On the two front flippers of a seafloor crawler, a cap protects the hub where it meets rock, gravel and harbour walls. It sits on the outer face of a 3 mm side plate, covers a 32 mm boss that stands 5.8 mm out of that face, and passes on the clamping force of six M3 × 16 screws, which lie on a 44 mm circle and hold the plate to threads directly behind it. Their heads must not rub on anything, the cap may stand out up to 35 mm, and four are needed a year for service in sea water.

The cap will scrape along hard things, so I want a material that slides, takes knocks and cannot corrode: acetal, turned from rod. Four a year suit a lathe.

It is 54 mm across, which leaves 2 mm outside the screw heads' counterbores, and 26 mm long. A 32.2 mm bore clears the boss, and the end is closed by 5 mm. The bore runs 21 mm deep, far past the boss.

The six screw holes are counterbored to 6 mm from the outer end and leave 8 mm of acetal under each head. With the 3 mm plate that puts 16 − 11 = 5 mm of screw into the thread, and the heads lie 15 mm below the surface, safe from wear. The outer edge has a 1.5 mm chamfer so that it does not catch. A shallow groove runs round the cap near that end.

CAD program (FreeCAD, mm):

```python
"""Hub cap."""

from math import cos, radians, sin
import FreeCAD as App
import Part
from FreeCAD import Vector

SEAT_D = 32
HUB_SCREW_R = 22
HUB_CAP_D, HUB_CAP_L, HUB_CAP_END, HUB_CAP_GRIP = 54, 26, 5, 8
HUB_CAP_SEAM, HUB_CAP_SEAM_D = (22, 23), 53
CLEAR = {2.5: 2.9, 3: 3.4, 4: 4.5, 5: 5.5, 6: 6.6}


def polar(radius, angle):
    return (radius * cos(radians(angle)), radius * sin(radians(angle)))


def ring_of(radius, count, start=0):
    return [polar(radius, start + 360 * k / count) for k in range(count)]


def profile(*corners):
    """The half section of a turned piece in the XZ plane, from corners (diameter, z) or (diameter, z, chamfer)."""
    points = [Vector(c[0] / 2, 0, c[1]) for c in corners]
    out = []
    for k, (corner, p) in enumerate(zip(corners, points)):
        near = (points[k - 1], points[(k + 1) % len(points)])
        out += [p + (q - p).normalize() * corner[2] for q in near] if len(corner) > 2 else [p]
    return Part.Face(Part.makePolygon(out + [out[0]]))


def drill(shape, places, diameter, depth, z):
    """Holes that go down from the level z."""
    return shape.cut([Part.makeCylinder(diameter / 2, depth, Vector(x, y, z - depth)) for x, y in places])


HUB_SCREWS = ring_of(HUB_SCREW_R, 6)


def hub_cap_section():
    length, (z0, z1) = HUB_CAP_L, HUB_CAP_SEAM
    seam = [(HUB_CAP_D, z0), (HUB_CAP_SEAM_D, z0), (HUB_CAP_SEAM_D, z1), (HUB_CAP_D, z1)]
    return profile((HUB_CAP_D, 0, 0.5), *seam, (HUB_CAP_D, length, 1.5), (0, length), (0, length - HUB_CAP_END), (SEAT_D + 0.2, length - HUB_CAP_END), (SEAT_D + 0.2, 0, 0.3))


length = HUB_CAP_L
part = hub_cap_section().revolve(Vector(0, 0, 0), Vector(0, 0, 1), 360)
part = drill(part, HUB_SCREWS, CLEAR[3], length, length)
part = drill(part, HUB_SCREWS, 6, length - HUB_CAP_GRIP, length)

result = part.removeSplitter()
Part.show(result)
```
